- Job: carry the flank of a robotic mower's body down behind the right drive wheel, to about 45 mm above the lawn.
- Datum: lawn under the drive axle; x right, y forward, z up, mm.
- Body above: moulded ASA wall, about 3 thick; its lower outer edge passes through (188.4, −70, 103) and (180, −141, 123).
- Wheel: radius 105 about y 0, z 105; outer face at x 165.8.
- Rear skirt, fixed to the chassis: its front band lies 5 inside the flank and leans inward by 0.16 per mm downward. Its front edge runs through (y, z) −147, 121; −133, 86; −116, 44.
- In a bump the body moves 8 back against the skirt, and on the rebound 2.5 forward; no gap may open between them then. It can also lift by 8.
- Sun, rain, thrown grit. 100,000 a year.

The flap follows the skirt's inward lean of 9°. Moulded in one with the body, that lean would be an undercut and need a lifter in the core. So the flap is a small injection moulding of its own, welded on, in the body's ASA so that weld and colour match. The weld is made with a hot plate, and needs stock: an upper face that stopped 0.2 mm below the body's edge would have nothing to melt. So that face, outside the tongue, is 1 mm higher and overlaps the body's edge by about 0.9 mm. The overlap melts away as the two are pressed together, and the flap comes to its drawn place.

A tongue about 2 mm thick rises 7 mm behind the body's wall and backs the joint. From 6 mm below the joint the wall is about 3 mm thick, down to the foot.

The rear edge lies 5 mm behind the skirt's front edge. When the body springs 2.5 mm forward, half of that lap remains; in a bump the flap slides back over the skirt. The front edge slants from y −88 to y −111 at the foot, round the back of the wheel.

The model, in FreeCAD:

```python
"""Right wheel flap."""

import math

import FreeCAD as App
import Part
from FreeCAD import Vector

HULL = [
    ((0, 176, 162), (0, 185, 132), 5, (0, 184.5, 54)),
    ((50, 172, 162), (52, 181, 132), 5, (52, 180.5, 54)),
    ((91, 162, 162), (95, 171, 130), 5, (94.8, 170.5, 54)),
    ((115, 152, 162), (120, 161, 113), 5, (119.8, 160.5, 54)),
    ((135, 141, 162), (141, 149, 92), 4.5, (140.7, 148.6, 53.5)),
    ((162, 117, 163), (169, 124, 89), 4.5, (168.6, 123.7, 52)),
    ((177, 76, 164), (184, 78, 94), 4, (183.5, 78, 58)),
    ((183, 5, 166), (190, 5, 105), 3, (189, 5, 84)),
    ((184, -70, 170), (189, -70, 116), 1.5, (188.4, -70, 103)),
    ((175, -140, 174), (180, -141, 126), 0.6, (180, -141, 123)),
    ((156, -208, 177), (161, -210, 136), 0.6, (161, -210, 134)),
    ((128, -272, 180), (134, -275, 145), 0.6, (134, -275, 143)),
    ((97, -319, 182), (104, -324, 152), 0.6, (104, -324, 150)),
    ((56, -349, 185), (62, -359, 155), 0.6, (62, -359, 153)),
    ((0, -356, 186), (0, -366, 155), 0.6, (0, -366, 153)),
]
ARCH = [(113, 40), (85, 84), (-82, 112), (-96, 72), (-111, 44)]  # y, z round the wheel
FLAP_EDGE = [(-121, 44), (-138, 86), (-152, 121), (-172, 129)]
FLAP_LEAN = 0.16


def slope(degrees):
    return math.tan(math.radians(degrees))


def shrunk(points, by):
    """A polygon with each side moved to its left."""
    out = []
    for k, p in enumerate(points):
        before, after = points[k - 1], points[(k + 1) % len(points)]
        a = Vector(before[1] - p[1], p[0] - before[0], 0).normalize()
        b = Vector(p[1] - after[1], after[0] - p[0], 0).normalize()
        step = (a + b) * (by / (1 + a.dot(b)))
        out.append((p[0] + step.x, p[1] + step.y))
    return out


def outline(points, radii, inset, x):
    """An anticlockwise side outline (y, z) at x with round corners, moved inward by inset."""
    corners, edges, ends = [Vector(x, y, z) for y, z in shrunk(points, inset)], [], []
    for k, p in enumerate(corners):
        a = (p - corners[k - 1]).normalize()
        b = (corners[(k + 1) % len(corners)] - p).normalize()
        if not radii[k]:
            ends.append((p, None, p))
            continue
        radius = max(radii[k] - math.copysign(1, a.cross(b).x) * inset, 0.3)
        half = a.getAngle(b) / 2
        reach = radius * math.tan(half)
        middle = p + (b - a).normalize() * (radius / math.cos(half) - radius)
        ends.append((p - a * reach, middle, p + b * reach))
    for k, (start, middle, end) in enumerate(ends):
        edges.append(Part.LineSegment(ends[k - 1][2], start).toShape())
        if middle is not None:
            edges.append(Part.Arc(start, middle, end).toShape())
    return Part.Wire(edges)


def across(points, x0, x1, radii, draft):
    """A side outline (y, z) drawn along x, narrowing on the way by its draft."""
    first = outline(points, radii, 0, x0)
    last = outline(points, radii, abs(x1 - x0) * slope(draft), x1)
    return Part.makeLoft([first, last], True, True)


def through(keys, values, t):
    """The value at t on a fair curve through a table."""
    k = min(max(sum(key <= t for key in keys) - 1, 0), len(keys) - 2)

    def rate(i):
        spans = (max(i - 1, 0), min(i, len(keys) - 2))
        h = [keys[j + 1] - keys[j] for j in spans]
        m = [(values[j + 1] - values[j]) * (1 / (keys[j + 1] - keys[j])) for j in spans]
        return (m[0] * h[1] + m[1] * h[0]) * (1 / (h[0] + h[1]))

    h = keys[k + 1] - keys[k]
    u = (t - keys[k]) / h
    return (
        values[k] * ((1 + 2 * u) * (1 - u) ** 2)
        + rate(k) * (h * u * (1 - u) ** 2)
        + values[k + 1] * (u * u * (3 - 2 * u))
        + rate(k + 1) * (h * u * u * (u - 1))
    )


def faired(table, column, per=2):
    """One column of a half outline's table, with fair points between its stations."""
    rows = [Vector(*row[column]) for row in table]
    steps = [math.dist(a[0][:2], b[0][:2]) ** 0.75 for a, b in zip(table, table[1:])]
    keys = [0.0]
    for step in [steps[0], *steps, steps[-1]]:
        keys.append(keys[-1] + step)
    flip = lambda p: Vector(-p.x, p.y, p.z)
    rows = [flip(rows[1]), *rows, flip(rows[-2])]
    return [through(keys, rows, a + (b - a) * k / per) for a, b in zip(keys[1:-2], keys[2:-1]) for k in range(per)] + [rows[-2]]


def skin(rails):
    """A solid with ruled faces from each rail to the next, and flat ends."""
    guide = rails[1]
    keys = [0.0]
    for a, b in zip(guide, guide[1:]):
        keys.append(keys[-1] + (b - a).Length)

    wires = []
    for points in rails:
        curve = Part.BSplineCurve()
        curve.interpolate(Points=points, Parameters=keys)
        wires.append(Part.Wire([curve.toShape()]))

    faces = []
    for a, b in zip(wires, wires[1:] + wires[:1]):
        faces.extend(Part.makeLoft([a, b], False, True).Faces)
    for end in (0, -1):
        rim = [points[end] for points in rails]
        faces.append(Part.Face(Part.makePolygon(rim + rim[:1])))
    shell = Part.makeShell(faces)
    shell.sewShape()
    return Part.makeSolid(shell)


def side_of(ring, y):
    """The point of a half outline's flank that lies at y."""
    flank = [p for p in reversed(ring) if -345 < p.y < 110]
    return through([p.y for p in flank], flank, y)


def flap_skin(rows):
    """A strip of the flank under the body's edge, through rows of (inside, down, the place's share of the lean)."""
    foot = faired(HULL, 3)
    edge = [side_of(foot, y) for y in range(-185, -74, 22)]
    rail = lambda inside, down, lean: [Vector(p.x - inside - lean * FLAP_LEAN * (p.z - 38), p.y, 38 if lean else p.z - down) for p in edge]
    return skin([rail(*row) for row in rows])


def flap_outline():
    points = [(-165, 150), (-165, 126.5), *reversed(FLAP_EDGE[:3]), *reversed(ARCH[3:]), (-88, 93), (-88, 150)]
    return across(points, 160, 192, [0, 0, 14, 60, 3, 5, 40, 0, 0], 0.6)


# the upper face, from the first row to the last, overlaps the body's edge: stock for the hot-plate weld
flap = flap_skin([(-0.16, -0.84, 0), (0, 0, 1), (3, 0, 1), (4.2, 6, 0), (5.9, 0, 0), (6.8, -7, 0), (5, -7, 0), (4.1, -0.9, 0)])
flap = flap.common(flap_outline())

result = flap
Part.show(result)
```
